A yellow trim piece for the rear left flank of a grey toy robot, 200,000 a year. Measure x across from the middle (left is negative), y above the floor, z rearward from the body's seam.

- It lies on the torso's skin: (|x/40|^2.5 + |z/34.5|^2.5)^0.96 + (|y−74|/37.5)^2.4 = 1 below y 74. Above, the exponents are 0.8 and 2, and 63 replaces 37.5.
- The wall under it is 2.2 mm thick, with a 2.6 mm hole parallel to z at x −36.4, y 73.5.
- A screw well, 4.9 mm across at x −36.2, y 81.9, stays open.
- Other raised trim fills the back inboard of about x −33; above y 74 its edge leans outward, to x −35.8 at y 82.4.
- At z 0 it meets a front trim piece that carries its outline on.
- The colour can't rub off, and a child can't pick the piece off.

Yellow on grey without paint calls for a separate moulding, here in ABS, which takes pigment and cement. The inside copies the torso's skin with 0.04 mm left for the bond, so the whole underside holds.

One 2.5 mm peg fits the 2.6 mm hole. It runs parallel to z, as the hole does, so the piece goes straight on from behind and leaves its mould the same way. The flank curves away steeply here, so turning the piece about its peg would drive one end into the skin; a second peg isn't needed.

Two plates make up the shape: a block standing 3.7 mm proud and a strip below it at 1.7 mm. The block stops at y 79.2, just under the screw well. The strip begins at x −32.9, beside the other trim. Both end flat at z 0 to meet the front piece.

The part in FreeCAD (millimetres):

```python
"""Left hip armour."""

import math

import FreeCAD as App
import Part
from FreeCAD import Vector


class Form:
    """An egg-shaped skin. The powers say how full it is: 2 is an ellipse, more is squarer."""

    def __init__(self, half, deep, waist, up, down, power_up, power_down, power_across):
        self.half = half  # half its width
        self.deep = deep  # from the seam to its crown
        self.waist = waist  # the y at which it is widest
        self.up = up  # from there to its top
        self.down = down  # and to its bottom
        self.power_up = power_up
        self.power_down = power_down
        self.power_across = power_across

    def grown(self, by):
        return Form(self.half + by, self.deep + by, self.waist, self.up + by, self.down + by,
                    self.power_up, self.power_down, self.power_across)

    def end(self, rise):
        return (self.up, self.power_up) if rise > 0 else (self.down, self.power_down)

    def point(self, ray):
        """Where a ray from its middle meets it."""
        (length, m), n = self.end(ray.y), self.power_across
        level = (abs(ray.x / self.half) ** n + abs(ray.z / self.deep) ** n) ** (m / n) + abs(ray.y / length) ** m
        return Vector(0, self.waist, 0) + ray * level ** (-1 / m)

    def height(self, x, y):
        """How far it stands from the seam at x, y."""
        (length, m), n = self.end(y - self.waist), self.power_across
        girth = max(1 - abs((y - self.waist) / length) ** m, 0) ** (n / m)
        return self.deep * max(girth - abs(x / self.half) ** n, 0) ** (1 / n)


WALL = 2.2
GLUE = 0.04  # bond line under armour
PEG_D = 2.5
TORSO = Form(40, 34.5, 74, 63, 37.5, 2, 2.4, 2.5)
HIP_BLOCK, HIP_BLOCK_LIFT = [(34, 70.6, 1), (38, 65, 1.2), (41, 63.6, 1), (44.8, 71.7, 1.2), (40.8, 79.2, 1.2), (35.8, 78.6, 1.2), (33.8, 74, 1)], 3.7
HIP_STRIP, HIP_STRIP_LIFT = [(32.9, 52.5, 0.6), (35.5, 49.6, 0.8), (43, 57, 0.6), (43, 67, 0.6), (37.4, 68.4, 0.6), (33.1, 63, 0.6)], 1.7
HIP_PEGS = [(36.4, 73.5)]


def tan(degrees):
    return math.tan(math.radians(degrees))


def skin(form):
    """The half of a form that lies above its seam."""
    steps = [1.1 * (k / 13 - 1) for k in range(27)]
    net = [[form.point(Vector(2 * s, 2 * t, 1 - s * s - t * t)) for s in steps] for t in steps]
    sheet = Part.BSplineSurface()
    sheet.approximate(Points=net, DegMin=3, DegMax=3, Continuity=2, Tolerance=0.004, ParamType="ChordLength")
    slab = Part.makeBox(200, 200, 80, Vector(-100, form.waist - 100, 0))
    pieces, _ = slab.generalFuse([sheet.toShape()])
    return min(pieces.Solids, key=lambda half: half.Volume)


def inset(points, by):
    """An anticlockwise polygon with each edge moved inward: by one amount, or by one for each arriving edge."""
    by = by if isinstance(by, list) else [by] * len(points)
    points, moved = [Vector(p[0], p[1], 0) for p in points], []
    for k, here in enumerate(points):
        after = (k + 1) % len(points)
        a, b = (here - points[k - 1]).normalize(), (points[after] - here).normalize()
        corner = here + (b * by[k] - a * by[after]) * (1 / a.cross(b).z)
        moved.append((corner.x, corner.y))
    return moved


def post(x, y, d, z0, z1, draft):
    """A circle at z0, drawn to z1; it narrows by the draft on the way."""
    high = z1 - z0
    return Part.makeCone(d / 2, d / 2 - high * tan(draft), high, Vector(x, y, z0))


def bevelled(edge):
    """The corners at foot and face of a plate with that outline."""
    face = inset(edge, [row[2] for row in edge])
    return [(x, y, *corner) for (x, y, _), corner in zip(edge, face)]


def spline(points):
    curve = Part.BSplineCurve()
    curve.interpolate(Points=points, Parameters=[0.0, 1.0, 2.0, 3.0, 4.0])
    return curve.toShape()


def plate(base, top, corners):
    """A raised plate on the form base, with its face on the form top and bevels between."""
    foot, face = [c[:2] for c in corners], [c[2:4] for c in corners]

    def along(outline, k):
        a, b = Vector(*outline[k - 1], 0), Vector(*outline[k], 0)
        return [a + (b - a) * t for t in (0, 0.25, 0.5, 0.75, 1)]

    levels = [[], [], [], []]
    for k in range(len(corners)):
        low = [Vector(p.x, p.y, base.grown(0.3).height(p.x, p.y) - 0.5) for p in along(foot, k)]
        high = [Vector(p.x, p.y, max(top.grown(0.15).height(p.x, p.y), q.z + 1)) for p, q in zip(along(face, k), low)]
        under = [Vector(p.x, p.y, -8) for p in along(inset(foot, -0.12), k)]
        over = [Vector(p.x, p.y, top.deep + 3) for p in along(inset(face, 0.12), k)]
        for level, points in zip(levels, (under, low, high, over)):
            level.append(spline(points))
    raised = Part.makeLoft([Part.Wire(level) for level in levels], True, True)
    return skin(top).common(raised)


def relief(base, lift, edge):
    return plate(base, base.grown(lift), bevelled(edge))


def peg_tip(form, x, y):
    return form.grown(-WALL).height(x, y) - 1


def pegs(form, spots, tops):
    """Pegs that reach through the shell's wall from armour whose faces lie on the forms tops."""
    return [post(x, y, PEG_D, peg_tip(form, x, y), 45, -0.55).common(skin(top.grown(-0.9))) for (x, y), top in zip(spots, tops)]


def hip_blank():
    block = relief(TORSO, HIP_BLOCK_LIFT, HIP_BLOCK)
    strip = relief(TORSO, HIP_STRIP_LIFT, HIP_STRIP)
    return block.fuse(strip).removeSplitter()


def make_right_hip_armour():
    armour = hip_blank().cut(skin(TORSO.grown(GLUE)))
    for peg in pegs(TORSO, HIP_PEGS, [TORSO.grown(HIP_STRIP_LIFT)]):
        armour = armour.fuse(peg)
    return armour.removeSplitter()


piece = make_right_hip_armour()

result = piece.mirror(Vector(0, 0, 0), Vector(1, 0, 0))
Part.show(result)
```
